This rail forms the right side of a benchtop dispensing robot's base, 300 a year; x runs from the machine's centre line, y from the rail's front end and z from its underside. Three cross members, 24 mm wide, butt on it at x 244, centred on y 80, 270 and 432, from z 17 to 104, with M5 threads at z 23 and 98; a rear bar follows at y 583 to 608 with one M5 at z 98 and a 4 mm dowel pin that stands out 6 mm at y 587.5, z 98, and a column lies outside at x 270 on M6 bolts at y 458 and 526, z 36 and 85, bringing 30 N m sideways. The rail stands on M12 feet, held in press-in nuts with a 17 mm shank, at x 216, y 42 and 520, carries a 3 mm deck flush at z 107 and a floor plate below, takes end plates at y 0 and 608, passes a cable bundle at y 516, z 60, and should hide the frame's screws.

Nearly everything here runs the full length, so I extrude it in 6063 and saw it at 608 mm. The section's upright part is 26 mm wide and 107 mm high. Two slots open outward at the cross members' screw heights. Their 8.8 mm mouths pass an M5 head of 8.5 mm, which then clamps a 6 mm wall, and a shallow recess beside each mouth takes a cover strip. The strips end at y 420, so the screws at y 432 and in the rear bar stay in view. To hide them too, the strips must run on to the column's front at y 444, and a 68 mm piece must close the upper slot behind the column, from y 540 to 608; the rail stays as it is.

Solid webs 15 mm high lie at z 36 and 85. The column's bolts cross the rail there without crushing a hollow, and the end plates' M5 threads sit in the same webs. Over the 49 mm between bolt rows, 30 N m adds about 300 N to each of the two bolts in the row that it pulls. Two 5 mm dowels set the column's position.

An 8 mm flange reaches in to x 194 for the feet and the floor. A low shelf carries the cross members. The upper ledge carries the deck, and its gaps locate the members with 0.1 mm each side.

The part in FreeCAD (millimetres):

```python
"""Right side rail."""

import FreeCAD as App
import Part
from FreeCAD import Vector

PX = Vector(1, 0, 0)
NX = Vector(-1, 0, 0)
PY = Vector(0, 1, 0)
NY = Vector(0, -1, 0)
NZ = Vector(0, 0, -1)
PITCH = {3: 0.5, 4: 0.7, 5: 0.8, 6: 1, 12: 1.75}
CORE = {3: 2.5, 4: 3.3, 5: 4.2, 6: 5, 12: 10.2}
CLEARANCE = {3: 3.4, 4: 4.5, 5: 5.5, 6: 6.6}
DOWELS, DOWEL_FIT = {4: 12, 5: 16}, 0.02  # ISO 2338, diameter and length; reamed this much under where a pin is pressed in, and over where it slides
FOOT_X = 216
FOOT_YS = (42, 520)
BASE_HALF, BASE_L, BASE_H = 270, 608, 107
BASE_IN = 244  # inner face of a side rail
SLOT_ZS, SLOT_MOUTH, SLOT_W, SLOT_LIP, SLOT_FLOOR = (23, 98), 8.8, 10.6, 2, 250
STRIP_W = 9.8
STRIP_T = 0.8
PORT_X, PORT_ZS = 251, (36, 85)  # webs of the side rail that take screws
FLANGE_IN, FLANGE_T, INSERT_SHANK = 194, 8, 17
MEMBER_YS = (80, 270, 432)
MEMBER_W = 24
MEMBER_BAR = 12
MEMBER_ZS, SHELF_T = (SLOT_ZS[0] - MEMBER_BAR / 2, SLOT_ZS[1] + MEMBER_BAR / 2), 4  # milled edges; the lower one stands on the side rails' milled shelves
REAR_BAR_W = 25
REAR_BAR_Y = BASE_L - REAR_BAR_W
DECK_T = 3
FRONT_PLATE_T = 10
PLATE_T = 3
LEDGE_W, LEDGE_ZS = 5, (BASE_H - DECK_T - 3, BASE_H - DECK_T)  # carries the deck's edge; its gaps locate the cross members
LEDGE_GAPS = [(y - MEMBER_W / 2 - 0.1, y + MEMBER_W / 2 + 0.1) for y in MEMBER_YS] + [(REAR_BAR_Y - 8, BASE_L + 2)]
COLUMN_Y = 444
COLUMN_W = 96
COLUMN_BOLT_YS, WIRE_Y, WIRE_Z, WIRE_HOLE = (458, 526), 516, 60, 25
COLUMN_DOWEL_YS = (COLUMN_Y + COLUMN_W - 4.5, COLUMN_Y + 4.5)


def both(v, centre=0):
    return centre - v, centre + v


# Each seat is a point and the axis that points out of it.
member_seats = [(Vector(SLOT_FLOOR, y, z), PX) for y in MEMBER_YS for z in SLOT_ZS]
rear_bar_seats = [(Vector(SLOT_FLOOR, BASE_L - REAR_BAR_W / 2, SLOT_ZS[1]), PX)]
column_bolt_seats = [(Vector(BASE_IN, y, z), NX) for y in COLUMN_BOLT_YS for z in PORT_ZS]
FRONT_SEATS = [(Vector(PORT_X, -FRONT_PLATE_T, z), NY) for z in PORT_ZS]
REAR_SEATS = [(Vector(PORT_X, BASE_L + PLATE_T, z), PY) for z in PORT_ZS]
FLOOR_SEATS = [(Vector(BASE_HALF - (BASE_HALF - FLANGE_IN) + 5, y, -PLATE_T), NZ) for y in (15, 205, 400, 590)]
FOOT_SEATS = [(Vector(FOOT_X, y, 0), NZ) for y in FOOT_YS]
column_dowels = [(Vector(BASE_HALF, y, z), PX) for y, z in zip(COLUMN_DOWEL_YS, PORT_ZS)]
rear_bar_dowel = [(Vector(BASE_IN, REAR_BAR_Y + 4.5, SLOT_ZS[1]), PX)]


def block(xs, ys, zs):
    return Part.makeBox(xs[1] - xs[0], ys[1] - ys[0], zs[1] - zs[0], Vector(xs[0], ys[0], zs[0]))


def bar(xs, zs, radius=0):
    """A block as long as the rail, with its long edges rounded."""
    shape = block(xs, (0, BASE_L), zs)
    if radius:
        shape = shape.makeFillet(radius, [e for e in shape.Edges if abs(e.Length - BASE_L) < 1e-6])
    return shape


def rod(d, zs, places):
    return [Part.makeCylinder(d / 2, zs[1] - zs[0], point + axis * zs[0], axis) for point, axis in places]


def clearance(seats, size, grip):
    """Screw holes that reach grip below the seats."""
    return rod(CLEARANCE[size], (-grip, 0), seats)


def tapped(seats, size, start, depth, through=False):
    """Threads that begin start below the seats; a blind one is drilled three pitches deeper."""
    holes = rod(size, (-start - depth, -start), seats)
    if not through:
        holes += rod(CORE[size], (-start - depth - 3 * PITCH[size], -start - depth), seats)
    return holes


def dowel_holes(places, d, pressed, depth=None):
    """Reamed holes behind the places for pins that are pressed in, or before them for pins that slide."""
    depth = depth or DOWELS[d] / 2 + 1.5
    return rod(d - DOWEL_FIT if pressed else d + DOWEL_FIT, (-depth, DOWELS[d] / 2) if pressed else (0, depth), places)


rail = bar((BASE_IN, BASE_HALF), (0, BASE_H), 1).multiFuse([
    bar((FLANGE_IN, SLOT_FLOOR), (0, FLANGE_T)),
    bar((BASE_IN - LEDGE_W, BASE_IN), LEDGE_ZS),
    bar((BASE_IN - LEDGE_W, BASE_IN), (MEMBER_ZS[0] - SHELF_T, MEMBER_ZS[0])),
]).removeSplitter()

grooves = [
    bar((SLOT_FLOOR, BASE_HALF - 3.5), (PORT_ZS[0] + 7.5, PORT_ZS[1] - 7.5), 2),
    bar((SLOT_FLOOR, BASE_HALF - 3.5), (4, SLOT_ZS[0] - 9), 2),
]
for z in SLOT_ZS:
    grooves.append(bar((SLOT_FLOOR, BASE_HALF - SLOT_LIP), both(SLOT_W / 2, z)))
    grooves.append(bar((SLOT_FLOOR, BASE_HALF), both(SLOT_MOUTH / 2, z)))
    grooves.append(bar((BASE_HALF - STRIP_T, BASE_HALF), both(STRIP_W / 2 + 0.1, z)))
rail = rail.cut(grooves).removeSplitter()

rail = rail.cut([block((BASE_IN - LEDGE_W, BASE_IN), ys, LEDGE_ZS) for ys in LEDGE_GAPS]).removeSplitter()

holes = clearance(member_seats + rear_bar_seats, 5, SLOT_FLOOR - BASE_IN)
holes += clearance(column_bolt_seats, 6, BASE_HALF - BASE_IN)
holes += dowel_holes(column_dowels, 5, True)
holes += dowel_holes(rear_bar_dowel, 4, False, SLOT_FLOOR - BASE_IN)
holes += tapped(FRONT_SEATS, 5, FRONT_PLATE_T, 12)
holes += tapped(REAR_SEATS, 5, PLATE_T, 12)
holes += tapped(FLOOR_SEATS, 4, PLATE_T, FLANGE_T, through=True)
holes += rod(INSERT_SHANK, (-FLANGE_T, 0), FOOT_SEATS)
# the harness goes through to the right column
holes += rod(WIRE_HOLE, (BASE_IN, BASE_HALF), [(Vector(0, WIRE_Y, WIRE_Z), PX)])

result = rail.cut(holes).removeSplitter()
Part.show(result)
```
